This gear turns a servo's output into the stroke of a robot's leg. Measure everything from the servo horn's face and axis.

- Horn: 20.5 mm across, with a boss of 8 mm diameter, 1.6 mm high. Four M2 threads lie on a 16 mm circle, with 1.7 mm holes midway between them; two of these hold drive pins that stand out 4 mm.
- Rack: 6.28 mm pitch, 25° flanks, datum line 12.4 mm from the axis, tips at 10.6 mm, floor at 14.4 mm. It lies 0.3 to 7.0 mm from the horn's face and moves 75.4 mm a turn.
- The gear is fitted through a window 29.5 × 37 mm, centred 0.5 mm along the rack and 4 mm across from the axis.
- Torque: 0.3 N m steady, 1.5 N m when the leg is blocked. Speed: 61 rpm.
- The servo may reach 72 °C.
- Yearly need: 40.

At 75.4 mm a turn and 6.28 mm pitch the gear has 12 teeth of module 2. The rack's line lies 0.4 mm beyond the 12 mm pitch radius, so I shift the profile by that much, which also thickens the teeth. The tips reach 28 mm across and still pass the window.

Sintered PA12 bears the servo's heat and the shock of a stall, and needs no gear-cutting tools. The face is 8 mm wide and covers the whole rack.

Stall torque puts 1.5 / 0.016 = 94 N on each drive pin. One pin seat is printed small and drilled to size. The other is a slot aimed at it, so the spacing need not be exact.

The tooth roots lie at 10.1 mm radius, and the screw heads' recesses reach 10.2 mm. The four screws therefore stand in line with teeth, not gaps. Fully rounded roots ease the stress beside the pin seats.

The model, in build123d:

```python
"""Pinion. Involute teeth with fully rounded roots; its screws stand in line with teeth."""

from math import acos, cos, hypot, pi, radians, sin, tan
from build123d import *

M2, M25 = 2, 2.5
CLEAR = {M2: 2.4, M25: 2.9}  # ISO 273, medium
RECESS = {M2: 4.4, M25: 5.4}  # printed head recesses
LEAD_IN = 0.4
PLAY = 0.2
PIN_SEAT = 4.5
PIN_PRINTED = 1.65
PIN_SLOT = 2.3
PIN_ANGLE = 45
SLEEVE_W = 52
WALL = 2
MODULE, PINION_TEETH, PRESSURE, SHIFT, BACKLASH = 2, 12, 25, 0.2, 0.3  # coarse and stubby, as the rack's teeth are printed with their layers across the load
PINION_D, PINION_W, PINION_GRIP = 28, 8, 6.5  # it goes in through its window; face width; thickness under the screws' heads
RACK_ADDENDUM = 1.8
PITCH_R, TOOTH_PITCH = MODULE * PINION_TEETH / 2, pi * MODULE
SERVO_W = 36
HORN_PROUD = 2
HORN_PCD = 16
HORN_BOSS = 8
HORN_PIN_HOLE = 1.7
PILOT = HORN_BOSS + 2 * PLAY  # a pinion or hub is guided by the horn's boss, and located by its pins
SERVO_FACE = SLEEVE_W / 2 - WALL - HORN_PROUD
SERVO_Z = SERVO_FACE - SERVO_W / 2
RACK_LINE = SERVO_Z - PITCH_R - SHIFT * MODULE
RACK_TIP = RACK_LINE + RACK_ADDENDUM
SIDES = (1, -1)
HORN_HOLES = [(HORN_PCD / 2 * x, HORN_PCD / 2 * y) for x, y in ((1, 0), (0, 1), (-1, 0), (0, -1))]
PIN_HOLES = [(s * HORN_PCD / 2 * cos(radians(PIN_ANGLE)), s * HORN_PCD / 2 * sin(radians(PIN_ANGLE))) for s in SIDES]


def face_at(origin, normal, x_dir=(1, 0, 0)):
    return Plane(origin=origin, x_dir=x_dir, z_dir=normal)


def pin_seats():
    """A blind hole and a blind slot that points at it, each with a lead-in; they open toward a horn at z = 0."""
    with BuildPart() as seats:
        for grown, deep, taper in ((0, PIN_SEAT, 0), (2 * LEAD_IN, LEAD_IN, 45)):
            with BuildSketch():
                with Locations(PIN_HOLES[0]):
                    Circle((PIN_PRINTED + grown) / 2)
                with Locations(PIN_HOLES[1]):
                    SlotOverall(PIN_SLOT + grown, HORN_PIN_HOLE + grown, rotation=PIN_ANGLE)
            extrude(amount=deep, taper=taper)
    return seats.part


base, tip, root = PITCH_R * cos(radians(PRESSURE)), PINION_D / 2, SERVO_Z - RACK_TIP - MODULE / 4
thick, step = (TOOTH_PITCH - BACKLASH) / 2 + 2 * SHIFT * MODULE * tan(radians(PRESSURE)), 2 * pi / PINION_TEETH

def involute(r):
    return tan(acos(base / r)) - acos(base / r)

def polar(r, angle):
    return r * cos(angle), r * sin(angle)

def flank(r, side, middle):
    return polar(r, middle + side * (thick / 2 / PITCH_R + involute(PITCH_R) - involute(r)))

low = hypot(base, (SERVO_Z - RACK_TIP - base * cos(radians(PRESSURE))) / sin(radians(PRESSURE)))  # the lowest point that the rack touches
radii = [low + (tip - low) * k / 4 for k in range(5)]
with BuildPart() as pinion:
    with BuildSketch():
        with BuildLine():
            for middle in (step * k for k in range(PINION_TEETH)):
                for side in SIDES:
                    Spline(*[flank(r, side, middle) for r in radii])
                ThreePointArc(flank(tip, -1, middle), polar(tip, middle), flank(tip, 1, middle))
                ThreePointArc(flank(low, 1, middle), polar(root, middle + step / 2), flank(low, -1, middle + step))
        make_face()
    extrude(amount=PINION_W)
    with Locations(face_at((0, 0, 0), (0, 0, -1))):
        CounterSinkHole(PILOT / 2, PILOT / 2 + LEAD_IN, None, 90)
    with Locations(*[(x, y, PINION_W) for x, y in HORN_HOLES]):
        CounterBoreHole(CLEAR[M2] / 2, RECESS[M2] / 2, PINION_W - PINION_GRIP)
    add(pin_seats(), mode=Mode.SUBTRACT)

result = pinion.part
```
